The yoke stands on a robot's waist-turning drive and holds the drive that tilts the torso. Datum: centre of the lower output face; z up, x toward the tilt output, mm.

Lower output: recess 48x2; ten M6 on a 62 circle, every 30° except on the x axis; 5 mm dowel at x 31; 16 bore, to stay open.

Tilt drive: axis along x at z 68, output face at x 50. Nose 88 across, 13 long, ending at x 49. Behind it a gear 110 across reaches in to x -3, with six M5 threads on a 100 circle, one of them straight above the axis, and a 5 mm dowel on the same circle at y -12.9, z 116.3. The motor's flange, also 110 across, goes on to x -8, and the motor, 90 across, to x -59.

The torso's frame passes 59 from the tilt axis. The torso hangs on the output outside x 50.

Loads: 459 N m peak about the tilt axis; 700 N downward, centred on x 0.

Dry indoor use; 30 a year.

Two faces at right angles, joined as short as possible, make an angle bracket: a 12 mm pad on the lower output and a 13 mm cheek that takes the whole length of the tilt drive's nose.

The gear hangs low. Its underside is at 68 − 55 = 13 mm, only 1 mm above the pad, so the M6 heads are sunk 6.5 mm. A spigot centres the pad, and a hole in its middle keeps the output's bore open. No cable fits through it, though: the gear and the motor's flange lie 1 mm above the hole, so the waist's cables run round the outside.

The cheek's neck is 80 mm wide. There 459 N m gives 33 MPa in its plane, and 700 N acting 42.5 mm to the side adds 13 MPa. Above the neck the wall round the 88 mm bore is only 12 mm, since the ring may not reach the torso frame: 56 mm radius against 59. The gear's steel ring is screwed in there and bridges the bore. Its six M5 screws must be of class 12.9: by friction they hold about 490 N m against the 459, and class 8.8 would hold only about 300.

The pad is worked harder than the neck. Between cheek and screws the 459 N m twists its section of 80 × 12 mm: 459,000 / (0.30 × 80 × 12²) = 133 MPa in shear, or 230 MPa equivalent. In a block some 90 mm thick 7075-T6 yields at about 370 MPa, 1.6 times that: enough for the peak, but no wide margin. A weaker alloy won't do for this pad, the thin walls and the sunk screw seats. The piece is milled from solid, with 9 mm fillets where neck meets ring.

The model, in FreeCAD:

```python
"""Waist yoke."""

import math
import FreeCAD as App
import Part
from FreeCAD import Vector

PITCH_Z = 68
PITCH_FACE = 50
LEAD = 0.5
SLIP = 0.04
CLEAR = {2: 2.4, 2.5: 2.9, 3: 3.4, 4: 4.5, 5: 5.5, 6: 6.6, 8: 9, 10: 11}
SINK = {2: 4.4, 2.5: 5.2, 3: 6.2, 4: 7.8, 5: 9.5, 6: 11, 8: 15, 10: 18}

# torso pitch
d = 110  # gear housing
pcd = 100
screw = 5
nose_d = 88  # pilot round the crossed roller bearing
nose = 13
out_d = 76
out_pcd = 62
out_screw = 6
pilot = 48  # recess in the output
bore = 16  # for cables
dowel = out_screw - 1

OUTPUT_PROUD, SPIGOT, BOLTS, RING_DOWEL = 1, 2, 6, 15
DOWEL_ROOM = 0.2  # round a gear ring's dowel, which only sets its angle: the pilot centres it and the screws hold it
ROOT_R = 9
WAIST_SINK = 6.5
ANGLE_PAD = 12  # thickness of a bracket on the output

X, Z = Vector(1, 0, 0), Vector(0, 0, 1)


def circle_of(pcd, count=BOLTS, start=0):
    return [(pcd / 2 * math.cos(a), pcd / 2 * math.sin(a)) for a in (math.radians(start + k * 360 / count) for k in range(count))]


def drill(places, way, d, depth, sink=0, sunk=0):
    """Holes down from each place, with a counterbore of diameter sink, sunk deep."""
    holes = [Part.makeCylinder(d / 2, depth, p, way) for p in places]
    if sink:
        holes += [Part.makeCylinder(sink / 2, sunk, p, way) for p in places]
    return holes


def out_bolts():
    """Ten screws of class 12.9 on a pitch of twelve, which hold 720 N m by friction."""
    return [p for k, p in enumerate(circle_of(out_pcd, 12)) if k % 6]


def angle(half, pad, face, height):
    """An angle bracket: a pad on z = 0, and beside it a cheek that holds the next module across the axis."""
    ring, outer = d / 2 + 1, face - OUTPUT_PROUD
    plan = Part.Wire([
        Part.Arc(Vector(0, half, 0), Vector(-half, 0, 0), Vector(0, -half, 0)).toShape(),
        Part.LineSegment(Vector(0, -half, 0), Vector(outer, -half, 0)).toShape(),
        Part.LineSegment(Vector(outer, -half, 0), Vector(outer, half, 0)).toShape(),
        Part.LineSegment(Vector(outer, half, 0), Vector(0, half, 0)).toShape(),
    ])
    plate = Part.Face(plan).extrude(Vector(0, 0, pad))

    # the ring runs into the cheek's sides through roots of radius ROOT_R
    reach = math.sqrt((ring + ROOT_R) ** 2 - (half + ROOT_R) ** 2)
    turn = math.atan2(reach, half + ROOT_R)
    low = height - reach
    mid_y = half + ROOT_R - ROOT_R * math.cos(turn / 2)
    mid_z = low + ROOT_R * math.sin(turn / 2)
    top_y = ring * math.cos(turn)
    top_z = height - ring * math.sin(turn)

    def at(y, z):
        return Vector(outer - nose, y, z)

    cheek = Part.Wire([
        Part.LineSegment(at(-half, 0), at(half, 0)).toShape(),
        Part.LineSegment(at(half, 0), at(half, low)).toShape(),
        Part.Arc(at(half, low), at(mid_y, mid_z), at(top_y, top_z)).toShape(),
        Part.Arc(at(top_y, top_z), at(0, height + ring), at(-top_y, top_z)).toShape(),
        Part.Arc(at(-top_y, top_z), at(-mid_y, mid_z), at(-half, low)).toShape(),
        Part.LineSegment(at(-half, low), at(-half, 0)).toShape(),
    ])
    return plate.fuse(Part.Face(cheek).extrude(Vector(nose, 0, 0))).removeSplitter()


def front_seat(face, height):
    """Round the gear's nose: a pilot bore, a dowel hole and six sunk screws."""
    r = (nose_d + SLIP) / 2
    outer = face - OUTPUT_PROUD
    back = Vector(outer - nose, 0, height)

    def on(points):
        return [Vector(outer, -v, height + u) for u, v in points]

    cuts = [Part.makeCylinder(r, nose, back, X), Part.makeCone(r + LEAD, r, LEAD, back, X)]
    cuts += drill(on(circle_of(pcd)), -X, CLEAR[screw], nose, SINK[screw], screw + 0.5)
    cuts += drill(on(circle_of(pcd, 1, RING_DOWEL)), -X, screw + DOWEL_ROOM, nose)
    return cuts


def spigot():
    r = (pilot - SLIP) / 2
    tip = 0.2 - SPIGOT
    lead = Part.makeCone(r - LEAD, r, LEAD, Vector(0, 0, tip))
    return lead.fuse(Part.makeCylinder(r, 1 - tip - LEAD, Vector(0, 0, tip + LEAD)))


def hub_holes(thick, sunk):
    """On the output: a dowel hole, the screws' holes and the cable bore."""
    cuts = drill([Vector(u, v, thick) for u, v in out_bolts()], -Z, CLEAR[out_screw], thick, SINK[out_screw], sunk)
    cuts += drill([Vector(out_pcd / 2, 0, thick)], -Z, dowel + SLIP, thick)
    cuts += drill([Vector(0, 0, thick)], -Z, bore + 1.5, thick + SPIGOT)
    return cuts


def make_waist_yoke():
    yoke = angle(out_d / 2 + 2, ANGLE_PAD, PITCH_FACE, PITCH_Z)
    yoke = yoke.fuse(spigot()).removeSplitter()
    for hole in front_seat(PITCH_FACE, PITCH_Z) + hub_holes(ANGLE_PAD, WAIST_SINK):
        yoke = yoke.cut(hole)
    return yoke.removeSplitter()


result = make_waist_yoke()
Part.show(result)
```
